Rain must not get past the push buttons of an outdoor battery box, and a finger must still work the switch below each one. The button shows through a 15 mm hole in a 1.6 mm plastic wall; a circuit board is fixed 5 mm below the wall's inside, and on it, under the hole's middle, stands a 6 x 6 mm switch with legs 9 mm across, whose 3.5 mm plunger ends level with the wall's inside, moves 0.3 mm and needs 2.5 N. The next button is 22 mm away, a 4.6 mm screw post stands 12.8 mm from the centre, temperatures run from -10 to 45 °C, and 120,000 are needed a year.

One piece of silicone can be seal, spring and button, and it stays soft in frost. It is pressed and cured.

A skirt, 18 mm outside with a 1.4 mm wall, stands on the board round the switch. It is 0.5 mm taller than its space, so screwing the board down presses the flange's 0.3 mm bead on the wall's inside, just outside the hole. The seal needs no glue, and 18 mm still clears the screw post and the next button.

The visible part is 14.6 mm across, 0.2 mm clear of the hole all round, and domes from 0.2 mm proud at its edge to 1.3 mm in the middle. The dome is about 1 mm thick, so it gives under a finger while the skirt stays put. Its stem ends 0.3 mm above the plunger; without that gap, tolerances could hold the switch down. Total travel is 0.6 mm.

The model, in CadQuery:

```python
"""Button cap. z = 0 is the cover's inside. The skirt stands on the board and presses the flange's bead on the cover; the stem rests clear of the switch."""

import math
import cadquery as cq

PLAY = 0.2
BOX_WALL = 1.6
BUTTON_D = 15
SKIRT_D = 18
SKIRT_WALL = 1.4
SKIRT_SQUEEZE = 0.5
SKIRT_BEAD = 0.3
STEM_GAP = 0.3
SWITCH_H = 5

r, skirt, foot = BUTTON_D / 2 - PLAY, SKIRT_D / 2, -SWITCH_H - SKIRT_SQUEEZE
top, rim = BOX_WALL + 1.3, BOX_WALL + 0.2
dome_r = (r**2 + (top - rim) ** 2) / (2 * (top - rim))  # dome centred on the axis

result = (
    cq.Workplane("XZ")
    .moveTo(0, top)
    .threePointArc((r / 2, top - dome_r + math.sqrt(dome_r**2 - (r / 2) ** 2)), (r, rim))
    .lineTo(r, 0)
    .lineTo(skirt - 1.1, 0)
    .threePointArc((skirt - 0.7, SKIRT_BEAD), (skirt - 0.3, 0))
    .lineTo(skirt, 0)
    .lineTo(skirt, foot)
    .lineTo(skirt - SKIRT_WALL, foot)
    .lineTo(skirt - SKIRT_WALL, -1)
    .lineTo(r - 1, -1)
    .lineTo(r - 1, 1.1)
    .lineTo(2, 1.9)
    .lineTo(1.7, STEM_GAP)
    .lineTo(0, STEM_GAP)
    .close()
    .revolve(360, (0, 0, 0), (0, 1, 0))
)
```
